A steel strip covers the slot in a laser engraver's arm, and this piece holds its inner end, which is pulled tight by hand. Take as datum the inner face of the motor's bracket, level with the arm's outer face, at the midpoint between its two front M3 screw holes, which lie 9 mm above and below. The piece fills the 5.5 mm between bracket and a spacer on the upper screw, which runs on into the arm and passes about 40 N of belt pull; the lower hole is free to hold the piece to the bracket beforehand. The strip's underside lies 1.5 mm in from the datum face, and its two M3 screws, with heads 0.8 mm high, stand 13.5 mm forward and 9 mm above and below, just outside a box wall that ends 9.5 mm forward; the arm's slot is 46 mm high, and 3,000 pieces are needed a year.

Seen from above, the piece is a small block with a thinner nose, the same over its whole height. I therefore saw it from an extrusion in aluminium 6063-T6, and only drilling and tapping remain.

The block is 5.5 mm thick and fills the space between bracket and spacer, so the upper screw clamps metal all the way to the arm. That screw gets a clear hole. The lower hole is tapped, so the piece is bolted to the bracket on the bench and goes in with the motor.

The nose steps back by 1.5 mm. Strip and screw heads take 1.1 mm of that and stay below the arm's face. It is 4 mm thick, eight turns of an M3 thread, and runs 4 mm past the screws, which stand in front of the box wall, where a key reaches them. A height of 26 mm leaves 4 mm beyond each hole's middle, and passes the slot easily.

The part in CadQuery (millimetres):

```python
"""Strip anchor. The brief's datum lies at x = -12, y = 0, z = 0; +x runs into the arm, -y forward and +z up."""

import cadquery as cq

CLEAR = {2: 2.4, 3: 3.4, 4: 4.5}  # clearance holes
DIE_R = 0.4
STRIP_T = 0.3
STRIP_PITCH = 18
CLAMP_T = 1.2
STRIP_DOWN = CLAMP_T + STRIP_T  # the strip's underside below the housing's face
BRACKET_U = 25.5
BRACKET_V = (0.5, 18.5)
Y_BELT_Z = -9.5
ARM_W = 24
RIB_X = 3.5
STRIP_X = STRIP_DOWN - ARM_W / 2
STRIP_ROOT_Y, ANCHOR_H, ANCHOR_END, ANCHOR_SPACER = -39, 26, 4, 10  # the strip's screws stand just outside the box

ANCHOR_BACK, ANCHOR_NOSE = RIB_X - ANCHOR_SPACER, STRIP_ROOT_Y + BRACKET_U
TAPPED_HOLES = [
    (0, Y_BELT_Z + BRACKET_V[0]),
    (ANCHOR_NOSE, -STRIP_PITCH / 2),
    (ANCHOR_NOSE, STRIP_PITCH / 2),
]
CLEARANCE_HOLES = [(0, Y_BELT_Z + BRACKET_V[1])]

tip = ANCHOR_NOSE - ANCHOR_END
depth = ANCHOR_BACK + ARM_W / 2
mouth = cq.Workplane("YZ", origin=(-ARM_W / 2, 0, 0))

anchor = (
    cq.Workplane("XY")
    .polyline([
        (-ARM_W / 2, ANCHOR_END),
        (-ARM_W / 2, -ANCHOR_END),
        (STRIP_X, -ANCHOR_END),
        (STRIP_X, tip),
        (ANCHOR_BACK, tip),
        (ANCHOR_BACK, ANCHOR_END),
    ])
    .close()
    .extrude(ANCHOR_H / 2, both=True)
    .edges("|Z")
    .fillet(DIE_R)
    .copyWorkplane(mouth)
    .pushPoints(TAPPED_HOLES)
    .circle(3 / 2)
    .cutBlind(depth)
    .copyWorkplane(mouth)
    .pushPoints(CLEARANCE_HOLES)
    .circle(CLEAR[3] / 2)
    .cutBlind(depth)
)

result = anchor
```
